One arm carries one motor of a racing quadcopter, and the same piece must serve all four corners, which mirror each other. From the frame's centre, in mm, the motor's axis is at (71, 71). The motor stands on four M3 screws on a 16 circle, set at 45 degrees to the arm. Its end screw, with a 6 mm washer, turns on the axis and dips 0.2 below the motor's seat; a key must reach it from below. The rotor shell, 28 across up to 16 above the motor's seat, should not take side knocks first. Two plates clamp the root, with M3 screws at (27.5, 10) and (15, 4). Between the plates, the root must clear an M3 button head, 5.7 across, at (10, 10). The root meets its mirror twin at y = 0, and a key piece along the line from (13, 0) to (10.8, 3.6). A battery strap needs x under 10 kept free. Thrust is 16 N upward. Three 1.6 mm wires are taped on top. Carbon laminate is not stocked; mass counts. 6,000 a year.

A cantilever 75 mm long from the outer screw must be stiff and light. I mill it from 6 mm 7075-T6 sheet. It is flat, with all holes square through, so turned over it fits the mirrored corners.

The beam is 6 mm wide. Two slots of 12 x 3 mm, under the taped wires, take out metal. At the inner one, 50 mm from the motor, 16 N gives 16 x 50 / 18 mm³ = 44 MPa, far below the yield of 503. The arm widens to about 8.7 mm at the outer screw, where the hole takes 3.2.

At the motor end two horns reach 17.7 mm from the axis, 3.7 mm past the rotor shell, and meet an obstacle before the shell does when the craft, flying level, hits it head-on or sideways. In fast flight they do not: the shell's rim is 16 mm above the arm, so once the craft leans forward by about 13 degrees (3.6 / 16) the rim meets an upright pole first. To lead at a lean of 40 degrees, the horns would have to reach over 27 mm ahead of the axis. A 6.5 mm hole clears the end screw and lets its washer out. The root's flanks stop 0.05 mm short of the centre line, so twins bear on each other in a crash. A window lightens the root between the plates.

The model, in build123d:

```python
"""Arm. The origin is on the motor's axis, which is at (71, 71) in the frame; x runs outward along the arm."""

from math import atan2, cos, degrees, hypot, radians, sin
from build123d import *

MOTOR_XY = 71
POST_X, POST_Y = 27.5, 10  # standoffs, on the arms' centre lines
ROOT_X, ROOT_Y = 15, 4  # inner arm screws
ARM_T = 6
ARM_W = 6
ARM_ANGLE = degrees(atan2(MOTOR_XY - POST_Y, MOTOR_XY - POST_X))
ARM_LENGTH = hypot(MOTOR_XY - POST_Y, MOTOR_XY - POST_X)
M3_CLEAR = 3.2
SHAFT_HOLE = 6.5  # room for the motor's end screw
MOTOR_PAD = [(8.7, 0, 2.5), (14.3, 10.6, 2.4), (10.8, 14.2, 2.4), (-1.2, 8.4, 3), (-6, 9.2, 2.5), (-9.3, 6, 2.5), (-11.5, ARM_W / 2, 3)]
ROOT_FLARE, ROOT_W = 12, 8.6
ARM_ROOT = [(25.7, 0.05, 1.5), (13, 0.05, 1), (10.8, 3.6, 1.5), (10.8, 6.6, 1.5), (22, 10.5, 6)]  # about the frame's centre
ROOT_WINDOW = [(18.8, 2.2, 1.6), (24.6, 2.2, 1.6), (26, 4.6, 1.6), (22.8, 8.4, 1.6), (18.8, 7, 1.6)]  # lightens the root between the plates
ARM_SLOT, ARM_SLOT_PITCH = (12, 3), 15  # two slots lighten the arm under its wire wrap
MOTOR_PCD = 16  # 4 x M3
WRAP_FROM = 23
WRAP_L = 30


def polar(r, angle):
    return r * cos(radians(angle)), r * sin(radians(angle))


def outline(corners, plane=Plane.XY):
    """A polygon of corners (x, y, radius)."""
    with BuildSketch(plane, mode=Mode.PRIVATE) as sketch:
        turn = sum(a[0] * b[1] - a[1] * b[0] for a, b in zip(corners, corners[1:] + corners[:1]))
        Polygon(*[(x, y) for x, y, _ in (corners if turn > 0 else corners[::-1])], align=None)
        for x, y, r in corners:
            if r:
                fillet(sketch.vertices().sort_by_distance((x, y, 0))[0], r)
    return sketch.sketch


def on_arm(x, y):
    """A place in the frame, seen from the motor at (71, 71) with x outward along its arm."""
    spot = Vector(x - MOTOR_XY, y - MOTOR_XY).rotate(Axis.Z, -ARM_ANGLE)
    return spot.X, spot.Y


MOTOR_HOLES = [polar(MOTOR_PCD / 2, 45 + 90 * k) for k in range(4)]

flare = [(ROOT_FLARE - ARM_LENGTH, ARM_W / 2, 15), (ROOT_FLARE / 3 - ARM_LENGTH, ROOT_W / 2, 10)]
root = [(*on_arm(x, y), r) for x, y, r in reversed(ARM_ROOT)]
corners = MOTOR_PAD + flare[:1] + root + [(x, -y, r) for x, y, r in reversed(MOTOR_PAD[1:] + flare)]
with BuildPart() as arm:
    extrude(outline(corners), ARM_T)
    with Locations(*MOTOR_HOLES, on_arm(POST_X, POST_Y), on_arm(ROOT_X, ROOT_Y)):
        Hole(M3_CLEAR / 2)
    Hole(SHAFT_HOLE / 2)
    with BuildSketch():
        add(outline([(*on_arm(x, y), r) for x, y, r in ROOT_WINDOW]))
        with Locations((-WRAP_FROM - WRAP_L / 2, 0)):
            with GridLocations(ARM_SLOT_PITCH, 0, 2, 1):
                SlotOverall(*ARM_SLOT)
    extrude(amount=ARM_T, mode=Mode.SUBTRACT)

result = arm.part
```
